In a pinch valve, this moving piece presses a silicone tube, 3.2 mm in diameter, against a fixed ridge. Taking its front face as zero, a solenoid's armature ends 8 mm behind in a 6 mm shoulder with an M3 thread 4 mm long. A spring, 13 mm outside and 11.2 mm inside, pushes from 4 mm behind the face with 10 N when the valve is shut and 13 N when open. The piece slides 3 mm in a 15.6 mm bore. A 3 mm pin, 5 mm below the axis, runs forward from it to a hand button that must be able to push it back against the spring. Ethanol and the odd drop of salt solution reach it. Two valves in each of 100 instruments make 200 a year.

The spring needs a broad seat and the armature a long thread, so the piece is a flat disc with a hub. The disc is 15 mm in diameter and 4 mm thick. It covers the spring's end and keeps 0.3 mm of play all round in the bore.

The hub is 6 mm in diameter, like the armature's shoulder, and reaches back 8 mm. Its M3 hole is 5 mm deep and leaves 3 mm of solid metal behind the face, so the tube presses on an unbroken surface.

The pin's hole is reamed to 2.98 mm for a press fit. At 5 mm from the axis it just has room: 0.5 mm to the hub and 1 mm to the rim. The pin ends flush with the disc's back, so the spring's end coil can lie across it.

303 stainless resists the liquids and turns freely. The off-centre hole is drilled in a jig afterwards.

CAD program (CadQuery, mm):

```python
"""Pincher."""

import cadquery as cq

PINCHER_D = 15
PINCHER_T = 4
PINCHER_HUB = 6
PINCHER_L = 8
PUSH_DROP = 5

hub = cq.Workplane("XY").circle(PINCHER_HUB / 2).extrude(-PINCHER_L)

pincher = (
    cq.Workplane("XY")
    .circle(PINCHER_D / 2)
    .extrude(-PINCHER_T)
    .union(hub)
    .faces("<Z")
    .workplane(origin=(0, 0, 0))
    .hole(3, 5)  # M3 for the armature
    .faces(">Z")
    .workplane(origin=(0, -PUSH_DROP, 0))
    .hole(2 * 1.49)
)

result = pincher
```
